This is the first of three jaws, 120 degrees apart, in a small scroll chuck. Heights count from the chuck's seat, radii from its axis.

- Guide in the body: 11 mm wide from 15.5 to 20 mm high, 6.5 mm between ribs up to 23.3 mm, 10 mm up to the face at 26 mm.
- Spiral below: ridge 1.8 mm wide, pitch 4 mm, from 17 to 28 mm radius, floor at 15.3 mm, top at 17.5 mm. With the jaw gripping at 1.5 mm radius, the ridge crosses the guide at 20.2 and 24.2 mm.
- Holds bars of 2 to 30 mm and, turned end for end, discs to 56 mm. Also grips in bores.
- Grip 500 N.
- Must be told apart from the other two.
- Top at most 42 mm high.
- Chips, coolant; 1,500 a year.

Small bars decide the nose. Three jaws can close on 2 mm only if their tips are wedges, so the sides meet at 120 degrees and leave a gripping land 2 mm wide.

The body is 9.96 mm wide and 27 mm long, with a 6.1 mm waist that slides between the ribs. Six teeth, 2 mm thick at 4 mm pitch, hang into the spiral. They are oval: each side is an arc of 12 mm radius, so the ridge can bear on them whichever way round the jaw goes in.

Two steps of 4.3 mm rise to 37.1 mm. They grip bores from inside and, reversed, discs from outside. Round reliefs at their roots let a grinding wheel run out.

Tool steel O1 is milled, hardened and ground, as the land and teeth wear. The land is ground last, to a 4 mm radius, with the jaw clamped in its chuck. One dot marks it as the first.

The model, in build123d:

```python
"""Jaw A. x = 0 is the gripping face."""

import math
from build123d import *

UP = (Align.CENTER, Align.CENTER, Align.MIN)
PLAY = 0.04
CAVE_Z = 17.8
SCROLL_PITCH = 4
RIDGE_R = 17
GUIDE_W = 10
RIB_GAP = 6.5
RIB_Z = (20, 23.3)
JAW_W, JAW_LAND, JAW_STEPS, JAW_LOW, JAW_RISE = GUIDE_W - PLAY, 2, (28.5, 18.5, 10), 28.5, 4.3
JAW_H = JAW_LOW + 2 * JAW_RISE
JAW_WAIST, TOOTH_Z, TOOTH_W, TOOTH_R = RIB_GAP - 0.4, 15.7, 2, 12  # oval teeth, so that the jaws reverse
COVE_D, COVE_DEPTH, COVE_DIP = 2.5, 0.6, 0.3  # grinding reliefs at the roots of the steps
TRUE_R = 4  # the gripping faces are ground to this radius in the chuck, clamped on a ring
DOT_D = 1.2
DOT_PITCH = 2
JAW_DOTS = (13.5, 29.5)
DOT_SIDES = 1, 1, -1
JAW_R = 1.5
JAW_ANGLES = 0, 120, 240
SCROLL_TURN = 72


def disc(d, z0, z1, mode=Mode.ADD):
    """A turned or bored diameter between two heights."""
    with Locations((0, 0, z0)):
        Cylinder(d / 2, z1 - z0, align=UP, mode=mode)


def dots(number):
    """Where the dots of that jaw stand in their row."""
    return [(k - (number - 1) / 2) * DOT_PITCH for k in range(number)]


def dot(plane):
    with Locations(plane):
        Cone(0, DOT_D / 2, 0.3 * DOT_D, align=(Align.CENTER, Align.CENTER, Align.MAX), mode=Mode.SUBTRACT)


JAW_L = JAW_STEPS[0] - JAW_R
TRUE_AT = -math.sqrt(TRUE_R**2 - (JAW_LAND / 2) ** 2)
JAW_NOSE = (JAW_W - JAW_LAND) / 2 * math.tan(math.radians(30))


def jaw_teeth(number):
    """Where the teeth stand along that jaw: each jaw's lie a third of the pitch further out."""
    first = (RIDGE_R + SCROLL_PITCH * (0.5 + (JAW_ANGLES[number - 1] - SCROLL_TURN) / 360) - JAW_R) % SCROLL_PITCH
    return [x for k in range(8) if JAW_NOSE + TOOTH_W < (x := first + k * SCROLL_PITCH) < JAW_L - TOOTH_W / 2]


def jaw_dots(number):
    side = DOT_SIDES[number - 1]
    return [Plane((JAW_DOTS[0] + x, side * JAW_W / 2, JAW_DOTS[1]), z_dir=(0, side, 0)) for x in dots(number)]


number = 1

with BuildPart() as jaw:
    with BuildSketch(Plane.XY.offset(TOOTH_Z)):
        for x in jaw_teeth(number):
            with BuildSketch(mode=Mode.PRIVATE) as tooth:
                with Locations((x + TOOTH_W / 2 - TOOTH_R, 0)):
                    Circle(TOOTH_R)
                with Locations((x - TOOTH_W / 2 + TOOTH_R, 0)):
                    Circle(TOOTH_R, mode=Mode.INTERSECT)
            add(tooth.sketch)
    extrude(amount=CAVE_Z - TOOTH_Z)
    with Locations((-JAW_R, 0, 0)):
        disc(2 * JAW_STEPS[0], CAVE_Z, JAW_LOW)
        for k, r in enumerate(JAW_STEPS[1:]):
            tread = JAW_LOW + k * JAW_RISE
            disc(2 * r, tread, tread + JAW_RISE)
            with Locations((0, 0, tread - COVE_DIP + COVE_D / 2)):
                Torus(r - COVE_DEPTH + COVE_D / 2, COVE_D / 2, mode=Mode.SUBTRACT)
    with BuildSketch():
        half = [(0, JAW_LAND / 2), (JAW_NOSE, JAW_W / 2), (JAW_L + 1, JAW_W / 2)]
        Polygon(*[(x, -y) for x, y in half], *half[::-1], align=None)
    extrude(amount=JAW_H, mode=Mode.INTERSECT)
    with BuildSketch(Plane.YZ):
        with Locations(*[(side * (JAW_W + JAW_WAIST) / 2, sum(RIB_Z) / 2) for side in (-1, 1)]):
            Rectangle(JAW_W, RIB_Z[1] - RIB_Z[0] + PLAY)
    extrude(amount=JAW_L, mode=Mode.SUBTRACT)
    with Locations((TRUE_AT, 0, 0)):
        disc(2 * TRUE_R, 0, JAW_H, Mode.SUBTRACT)
    for plane in jaw_dots(number):
        dot(plane)

result = jaw.part
```
